- Job: one half of a clamp that holds a drone's carbon arm tube between flat plates. 880 a year.
- Tube: 24.95 mm outside, thin-walled, easily crushed at an edge.
- Datum: tube axis. A plate lies flat against this half, 15 mm from the axis, except at a few lightly loaded places where the bolt heads bear on it directly. Where landings load it most, the plate is 1.52 mm of 7075-T6, about 13 mm wide along the tube, and nothing but the same two bolts holds it there.
- The opposite half is threaded M3, 15.5 mm either side of the axis. The bolts come through this half.
- The pair must still pinch the tube when everything is at its tolerance limit.
- Along the tube, up to 10 mm is free.
- Load: about 250 N in full-thrust flight. In a 1 m/s landing the tube pushes this half against its plate with up to 1.9 kN for an instant.
- Outdoors, with vibration.

At 880 a year this has to be a plain profile with two holes, so I mill it from 6061 and anodise it. The block is 38 mm wide and 7 long, with a 25 mm half bore. It stops 0.4 mm short of the tube's axis; with the same on the other half, 0.8 mm stays open and the bolts always squeeze the tube. Sharp ends of the bore could bite into the tube, so both are rounded 0.5 mm, which leaves 6 mm of full bore along it. I have asked the other half's designer for the same.

The 3.3 mm bolt holes pass 1.35 mm from the bore, which keeps the clamp narrow. A landing puts about 950 N on each M3 bolt.

The weak place is the crown, 2.5 mm thick over the tube. As a free beam between the bolts it would yield under 1.9 kN: the stress comes to about 2000 MPa, and 6061-T6 yields at 275. It lies flat on the plate, but that is thinner still and hangs on the same bolts, so it takes only about 30% of the load. That leaves about 1400 MPa, and the full 10 mm along the tube would still leave about 1100. The tube spreads the load round the bore, which helps, but not enough to save the part on its own.

So the halves that take the landing need a bar of 17-4 PH stainless steel, hardened to H1025, behind the plate, 38 x 10 mm and 4 mm thick, on the same bolts, 5 mm longer. I have asked the plate's designer for it. This half's holes suit it as they are, but the drone mustn't fly without the bar. Steel is nearly three times as stiff as aluminium, so by the same sum the crown comes down to about 110 MPa, and less once the tube spreads the load. The bar itself comes to about 510 MPa, and yields at about 1000. How well it holds must be shown by a drop test, and so must that it stays clear of the camera gimbal's damped plate, 2 mm below it.

The part in FreeCAD (millimetres):

```python
"""Tube clamp."""

import math

import FreeCAD as App
import Part
from FreeCAD import Vector

CLEAR = {2.5: 2.8, 3: 3.3, 4: 4.4}
TUBE_D = 25
CLAMP_W, CLAMP_T, CLAMP_H, CLAMP_GAP, CLAMP_EDGE = 38, 7, 15, 0.8, 1.5
CLAMP_BOLT_Y = 15.5
BORE_ROUND = 0.5  # at both ends of the bore, which would bite into the tube if sharp


def hole(d, depth, top):
    return Part.makeCylinder(d / 2, depth, top - Vector(0, 0, depth))


bolt_hole = CLEAR[3]

x = -CLAMP_T / 2
y = CLAMP_W / 2
z = CLAMP_GAP / 2
bore_y = math.sqrt((TUBE_D / 2) ** 2 - z**2)

bore_start = Vector(x, -bore_y, z)
bore_end = Vector(x, bore_y, z)
bore = Part.Arc(bore_start, Vector(x, 0, TUBE_D / 2), bore_end).toShape()
outline = Part.makePolygon([
    bore_end,
    Vector(x, y, z),
    Vector(x, y, CLAMP_H),
    Vector(x, -y, CLAMP_H),
    Vector(x, -y, z),
    bore_start,
])
profile = Part.Face(Part.Wire([bore] + outline.Edges))
clamp = profile.extrude(Vector(CLAMP_T, 0, 0))

corners = [
    e for e in clamp.Edges
    if abs(e.CenterOfMass.x) < 1e-6 and abs(abs(e.CenterOfMass.y) - y) < 1e-6
]
clamp = clamp.makeFillet(CLAMP_EDGE, corners)

bore_ends = [
    e for e in clamp.Edges
    if isinstance(e.Curve, Part.Circle) and abs(e.Curve.Radius - TUBE_D / 2) < 1e-4
]
clamp = clamp.makeFillet(BORE_ROUND, bore_ends)

for bolt_y in (CLAMP_BOLT_Y, -CLAMP_BOLT_Y):
    clamp = clamp.cut(hole(bolt_hole, CLAMP_H, Vector(0, bolt_y, CLAMP_H)))

result = clamp
Part.show(result)
```
